A wiper blade swings on an upright square tube: 50 × 50, 2 mm wall, 4 mm outer corner radius, stainless. A round pivot has to be fixed to each end of the tube, on its axis. Your part connects the two.

The pivot is stainless and ends in a spigot of 23.8 diameter and 6 length, behind a collar of 30. The tube's bore is 46 wide, far too big for it.

The motor's clutch slips at 80 N m, so that is the most that passes from pivot to tube. The joint is permanent. The pivot's collar should end up square to the tube, and nothing may stand out beyond the tube's sides, where the blade's arms are fitted. Rinse water runs down it. 24 a year.

I close the tube with a flat plate on its end. A plate pushed inside would have to fit the bore and its corners; on the end it rests on the sawn edge, which also sets it square. It has the tube's own outline, 50 × 50 with 4 mm corners, so nothing stands out and the edge can be welded all round.

The hole is 24.1, which centres the 23.8 spigot with 0.3 to spare. The plate is 6 thick, like the spigot's length, so the collar lies flat on it and the spigot ends flush inside.

The material is stainless steel 304, as in both neighbours, laser-cut and ready to weld. At the collar's edge, 80 N m gives 80,000 / (2π × 15² × 6) = 9 MPa of shear, about as much as in the tube's own 2 mm wall.

CAD program (CadQuery, mm):

```python
"""Bar plug."""

import cadquery as cq

BAR = (50, 50, 2, 4)
BAR_PLUG_T = 6
STUB_SPIGOT = (23.8, 6)


def make_bar_plug():
    return (
        cq.Workplane("XY")
        .rect(BAR[0], BAR[1])
        .extrude(BAR_PLUG_T)
        .edges("|Z")
        .fillet(BAR[3])
        .faces(">Z")
        .workplane()
        .hole(STUB_SPIGOT[0] + 0.3)
    )


result = make_bar_plug()
```
